A rover's balance bar rocks ±17° on a fixed steel pin. One of these pieces sits in each end of the bar's hub, and staff grease them in the field.

- Pin: 29.94 mm in diameter, hardened and ground.
- Hub: steel, 36 mm bore, 49.6 mm long, 46 mm outside at its ends, where a rubber seal is stretched on.
- The hub turns between two plates 56 mm apart and must not rub on them.
- Grease enters at the middle of the hub's length.
- Load: 1.25 kN on each piece, with shocks; slow movement.
- Abrasive dust. Eight a year.

Slow rocking under load, with grease and some dust, suits phosphor bronze on a hardened pin. The bush is turned from bar. Over its 23 mm length the pressure is 1,250 / (30 × 23), or about 2 MPa.

It is pressed in with 0.06 mm of interference. That closes the bore by about 0.04 mm, so it is turned to 30.04 mm and ends at 30.00, with 0.06 mm of running play.

A 3 mm flange keeps the steel hub off the plate. Two flanges and the hub make 55.6 mm, which leaves 0.4 mm of end play in the 56 mm gap. At 44 mm the flange stays inside the seal's seat.

The sleeve is 20 mm long, so two of them leave a 9.6 mm grease room at the hub's middle. From there, two broached grooves, 4 mm wide and 1 mm deep, lead grease along the whole bore.

The part in CadQuery (millimetres):

```python
"""Bar bush."""

import cadquery as cq
from cadquery.selectors import RadiusNthSelector

BUSH_LIP = 3
BAR_PRESS = 0.06
GROOVE_W = 4
GROOVE_DEEP = 1
PIN_D = 30
BAR_BUSH_D = 36
BAR_BUSH_L = 20

shaft = PIN_D
outside = BAR_BUSH_D
length = BAR_BUSH_L
flange = 44
press = BAR_PRESS

r, bore = (outside + press) / 2, shaft + 2 * press / 3

bush = (
    cq.Workplane("XZ")
    .polyline([
        (bore / 2, -length),
        (r, -length),
        (r, 0),
        (flange / 2, 0),
        (flange / 2, BUSH_LIP),
        (bore / 2, BUSH_LIP),
    ])
    .close()
    .revolve(360, (0, 0), (0, 1))
    .faces("<Z").edges(RadiusNthSelector(0)).chamfer(0.5)
    .faces("<Z").edges(RadiusNthSelector(-1)).chamfer(1)
    .faces(">Z").edges(RadiusNthSelector(-1)).chamfer(0.5)
    .faces(">Z").edges(RadiusNthSelector(0)).chamfer(0.8)
)

grooves = cq.Workplane("XY").box(shaft + 2 * GROOVE_DEEP, GROOVE_W, 3 * length)

result = bush.cut(grooves)
```
